- Turns a toy's crank motion into the swing of one leg, and holds that leg on.
- Datum: the hip axis at the gearbox's side face; out, and down from the axis, in mm.
- Hip shaft: 3 mm steel, fixed, greased.
- Eccentric: 11 across, throw 2.5, turning about an axis 18 down, from 0.3 to 4.2 out.
- Body: ribs from 4.35 out; floor 29.5 down. The wall from 6 to 7.3 out has a window 11.8 wide, from 4.7 above the axis to 10.1 below.
- Second fixed shaft: 3 mm, 10.5 behind the axis and 4.5 down.
- Leg: its inner face is 8.4 out, and there is room for a socket about 10 deep. Its outer half has its own bearing on the hip shaft, from 22.5 to 27 out. The leg must neither turn nor come off.
- Motion: 8 degrees each way, 84 times a minute.
- Load: 20 N on the foot, 79 down; 70 N pull on the leg.
- 240,000 a year.

A 20 N push on the foot gives 20 × 79 = 1.6 N m, which this part must pass through a small window. That calls for glass-filled nylon, stiff and hard-wearing, and moulding makes the keyed shape in one piece.

The plate is 3 mm thick and runs between gearbox and ribs. Its slot is 11.2 mm wide, 0.2 more than the eccentric, and 17 mm long, which covers the throw both ways. The push puts up to 1,580/15.5 = 102 N on the slot's side, along a line 2.6 mm long.

The hub is a block of 8.4 by 12.6 mm. Even at 8 degrees it stays inside the window. It enters the leg by 9 mm, where its flat sides carry the torque, and a screw 5.6 mm below the axis keeps the leg on. The hub is hollow behind the screw, so no thick lump of plastic sinks.

The shaft runs in a 3.1 mm bore, 3.4 mm long behind a 0.4 mm chamfer. Beyond that the bore opens to 3.4 mm and only clears; the leg's own bearing, farther out, keeps the leg from tipping.

The part in build123d (millimetres):

```python
"""Leg lever. The origin is on the hip axis, 10 mm inside the gearbox's side face; x points out and z up."""

import math
from build123d import *

X, Y, Z = Vector(1, 0, 0), Vector(0, 1, 0), Vector(0, 0, 1)
LEFT = (Y, Z, X)
UP = (X, Y, Z)
DRAFT = 0.6
LEAD_IN = 0.4  # the chamfer at the mouth of a bore
REACH = 40  # only for pilot's default end, which this part doesn't use
PILOT_D = 2.15
SPIGOT = 0.8  # only for pilot's default mouth, which this part doesn't use
CRANK_DROP, THROW = 18, 2.5
RUN = 0.1
SHEAVE_D = 11
SHAFT_D = 3
BOX_HALF = 10
LEVER_X, LEVER_RING_R, HUB_END, KEY_LENGTH = (11, 14), 7.5, 18.4, 9
KEY = [(4.2, -9, 1), (4.2, 3.6, 1)]  # the lever's hub, which keys into the leg
LEVER_SCREW, KEY_CORE_D = (0, -5.6), 4
LEVER = [(6, 0), (6, -6.5, 4), (10.2, -13, 6), (10.2, -28.7, 10)]  # from the hip
SLOT_PLAY, SLOT_SPARE = 0.2, 0.8


def spot(frame, across, along, out=0):
    return frame[0] * across + frame[1] * along + frame[2] * out


def oval(at, wide, high):
    """An outline with round ends."""
    return rectangle(at[0] - wide / 2, at[0] + wide / 2, at[1] - high / 2, at[1] + high / 2, min(wide, high) / 2 - 0.1)


def both(half):
    """The whole of a symmetric outline, from its right half."""
    return half + [(-p[0], *p[1:]) for p in reversed(half) if p[0]]


def outline(frame, corners, out, inset=0):
    """A closed outline of corners (across, along) or (across, along, radius), moved inward by inset."""
    flat = [Vector(c[0], c[1]) for c in corners]
    hand = math.copysign(1, sum(a.cross(b).Z for a, b in zip(flat, flat[1:] + flat[:1])))
    turns = []
    for before, here, after, corner in zip(flat[-1:] + flat, flat, flat[1:] + flat[:1], corners):
        u, v = (here - before).normalized(), (after - here).normalized()
        here = here + Vector(-u.Y - v.Y, u.X + v.X) * (hand * inset / (1 + u.dot(v)))
        bend = math.atan2(u.cross(v).Z, u.dot(v))
        radius = max(corner[2] - inset * hand * math.copysign(1, bend), 0.15) if len(corner) > 2 else 0
        reach = radius * math.tan(abs(bend) / 2)
        crown = here + (v - u).normalized() * (radius / math.cos(bend / 2) - radius)
        turns.append([spot(frame, p.X, p.Y, out) for p in ((here - u * reach, crown, here + v * reach) if radius else (here,))])
    edges = []
    for turn, following in zip(turns, turns[1:] + turns[:1]):
        if len(turn) > 1:
            edges.append(Edge.make_three_point_arc(*turn))
        edges.append(Edge.make_line(turn[-1], following[0]))
    return Wire(edges)


def rectangle(a0, a1, b0, b1, radius=0):
    return [(a, b, radius) if radius else (a, b) for a, b in ((a0, b0), (a1, b0), (a1, b1), (a0, b1))]


def rod(frame, at, d, start, stop, draft=0):
    """A round feature along the pull, d across at start; it narrows toward stop by draft degrees."""
    plane, length = Plane(spot(frame, *at, start), z_dir=frame[2] * (stop - start)), abs(stop - start)
    if not draft:
        return Solid.make_cylinder(d / 2, length, plane)
    return Solid.make_cone(d / 2, d / 2 - length * math.tan(math.radians(draft)), length, plane)


def lead_in(frame, at, d, face, way, size=LEAD_IN):
    """The chamfer of a bore of d whose mouth is at face; way is 1 if the bore runs on along the pull, or -1."""
    return rod(frame, at, d + 2 * size + 0.2, face - way * 0.1, face + way * (size + 0.1), 45)


def cut(*solids):
    """Takes solids out of the piece that is being built."""
    add(list(solids), mode=Mode.SUBTRACT)


def pillow(frame, corners, levels, inset=0):
    """A raised pad through levels of (out, inset), which round off its edge."""
    return Solid.make_loft([outline(frame, corners, out, inset + more) for out, more in levels], ruled=True)


def pilot(frame, at, start=-SPIGOT, stop=REACH + 1):
    """The hole in which a tapping screw forms its thread; its mouth is at start."""
    return rod(frame, at, PILOT_D, start - math.copysign(0.1, stop - start), stop, DRAFT)


def lever_slot(more=0):
    return oval((0, -CRANK_DROP), SHEAVE_D + SLOT_PLAY + 2 * more, SHEAVE_D + SLOT_PLAY + 2 * (THROW + more) + SLOT_SPARE)


(x0, x1), thrust, end, bore = LEVER_X, BOX_HALF + 0.2, HUB_END + KEY_LENGTH, SHAFT_D + RUN
with BuildPart() as lever:
    with BuildSketch(Plane.YZ.offset(x0)):
        add(Face(outline(UP, both(LEVER), 0)))
        Circle(LEVER_RING_R)
    extrude(amount=x1 - x0, dir=X)
    add([pillow(LEFT, both(KEY), [(x1, -0.05), (end - LEAD_IN, 0.09), (end, 0.09 + LEAD_IN)]),
         rod(LEFT, (0, 0), 2 * SHAFT_D, thrust, x0)])
    cut(pillow(LEFT, lever_slot(), [(x0 - 0.1, -0.1 - LEAD_IN), (x0 + LEAD_IN, 0), (x1 + 0.1, 0)]))
    cut(rod(LEFT, (0, 0), bore, 0, x1), lead_in(LEFT, (0, 0), bore, thrust, 1), rod(LEFT, (0, 0), bore + 0.3, x1, end + 1, -DRAFT))
    cut(pilot(LEFT, LEVER_SCREW, end, HUB_END), rod(LEFT, LEVER_SCREW, KEY_CORE_D, x0 - 1, HUB_END + 0.5, DRAFT))

result = lever.part
```
